- Job: hold two back-to-back needle rows over a silicon wafer. From the centre of the part's underside, the tips stand at x = ±0.4 mm, 8 mm up, y within ±15.9 mm.
- Each row is gripped in an epoxy bed, 33 mm long. Its seat starts at x = ±3.4 mm, 6.74 mm up, and falls outwards at 7°. Nearer the centre the needles bend freely; beyond x = ±7 mm they dip steeply.
- Below: a nest of 14.2 × 48.2 mm, 1 mm deep, with 3 mm corner radii.
- Between the rows, M3 screws at y = ±21.5 mm press down a clamp strip 6 mm wide. Strip, heads and resin stack 3.8 mm high and must end 0.4 mm or more below the tips.
- A microscope looks up through a 3 × 32 mm slot.
- Needle load: 3.8 N downwards.
- Tips may drift 10 µm over ±32.5 K.
- Quantity: 300 a year.

Drift rules out aluminium. Silicon expands 2.6e-6 per kelvin. At a row's end, 15.9 mm out, aluminium would leave it by 20.4e-6 × 32.5 × 15.9 = 10.5 µm, which fails. Alumina, at about 7e-6, gives 2.3 µm; 430 stainless would pass too, at about 4 µm. I saw and diamond-grind the part from a fired block.

It is a channel, 14 × 48 mm, open at both ends. Two walls, 3.6 mm thick, carry the sloping seats, and the 6.8 mm between them leaves the needle arms free. The floor is 3 mm thick, so clamp and resin end 6.8 mm up, 1.2 mm under the tips. Its 0.4 mm root radii ease the inside corners and end at the clamp strip's edges.

Ceramic takes no threads here; the screws only squeeze the floor. Closed 3.4 mm screw holes would leave webs of 0.8 mm at the ends, which could crack, so the holes run out as open notches. The sight slot matches the 3 × 32 mm below.

CAD program (FreeCAD, mm):

```python
"""Ring."""

import FreeCAD as App
import Part
from FreeCAD import Vector
from math import radians, tan

BOARD_T = 4.8  # held within 0.2
SIGHT_W, SIGHT_L = 3, 32  # slot through which the head's tips are seen from the tester side
CLEAR = {2: 2.4, 3: 3.4}  # clearance holes, by thread
BACK_T = 11.4
FIELD_T = 1
LIFT = 0.5  # air between the field plate and a carrier
TIP_H = 11  # tips over the field plate
INNER_X = 0.4  # row of tips
SCREW_Y = 21.5
BASE_T = 3.5
NEST_DEPTH = 1
RING_W, RING_L, RING_R, RING_FLOOR, RING_ROOT_R = 14, 48, 3, 3, 0.4
SLOPE = 7
TIP_LEAN = 6
ARM = 3  # free length
SEAT = 0.9
BOARD_Z = BACK_T + BOARD_T
FIELD_Z = BOARD_Z + FIELD_T
CARRIER_Z = FIELD_Z + LIFT
RING_Z = CARRIER_Z + BASE_T - NEST_DEPTH


def knee(depth):
    return depth * tan(radians(TIP_LEAN)), -depth


def on_slope(x, depth):
    """(x, z) from the tip, on the slope that starts at a knee of this depth."""
    return x, -depth - (x - knee(depth)[0]) * tan(radians(SLOPE))


SEAT_H = TIP_H - LIFT + on_slope(ARM, SEAT)[1]  # front edge of a bed's seat, over its carrier's underside
RING_H = CARRIER_Z + SEAT_H - RING_Z


def slot(y1, y2, width):
    """A slot along y through the ring, with its round ends centred at y1 and y2."""
    r = width / 2
    edges = [
        Part.LineSegment(Vector(r, y1, 0), Vector(r, y2, 0)).toShape(),
        Part.Arc(Vector(r, y2, 0), Vector(0, y2 + r, 0), Vector(-r, y2, 0)).toShape(),
        Part.LineSegment(Vector(-r, y2, 0), Vector(-r, y1, 0)).toShape(),
        Part.Arc(Vector(-r, y1, 0), Vector(0, y1 - r, 0), Vector(r, y1, 0)).toShape(),
    ]
    return Part.Face(Part.Wire(edges)).extrude(Vector(0, 0, RING_H))


# cross-section: a channel between two seats that slope down to the sides
seat_x = INNER_X + ARM
side_x = RING_W / 2
side_h = RING_H - (side_x - seat_x) * tan(radians(SLOPE))
points = [(-side_x, 0), (side_x, 0), (side_x, side_h), (seat_x, RING_H), (seat_x, RING_FLOOR),
          (-seat_x, RING_FLOOR), (-seat_x, RING_H), (-side_x, side_h), (-side_x, 0)]
profile = Part.makePolygon([Vector(x, -RING_L / 2, z) for x, z in points])
ring = Part.Face(profile).extrude(Vector(0, RING_L, 0))

corners = [e for e in ring.Edges
           if abs(abs(e.CenterOfMass.x) - side_x) < 1e-4
           and abs(abs(e.CenterOfMass.y) - RING_L / 2) < 1e-4]
ring = ring.makeFillet(RING_R, corners)

roots = [e for e in ring.Edges
         if abs(abs(e.CenterOfMass.x) - seat_x) < 1e-4
         and abs(e.CenterOfMass.z - RING_FLOOR) < 1e-4]
ring = ring.makeFillet(RING_ROOT_R, roots)

sight_y = (SIGHT_L - SIGHT_W) / 2
ring = ring.cut(slot(-sight_y, sight_y, SIGHT_W))

# the screw holes open to the ends, so that no thin web can crack
ring = ring.cut(slot(SCREW_Y, RING_L - SCREW_Y, CLEAR[3]))
ring = ring.cut(slot(SCREW_Y - RING_L, -SCREW_Y, CLEAR[3]))

result = ring.removeSplitter()
Part.show(result)
```
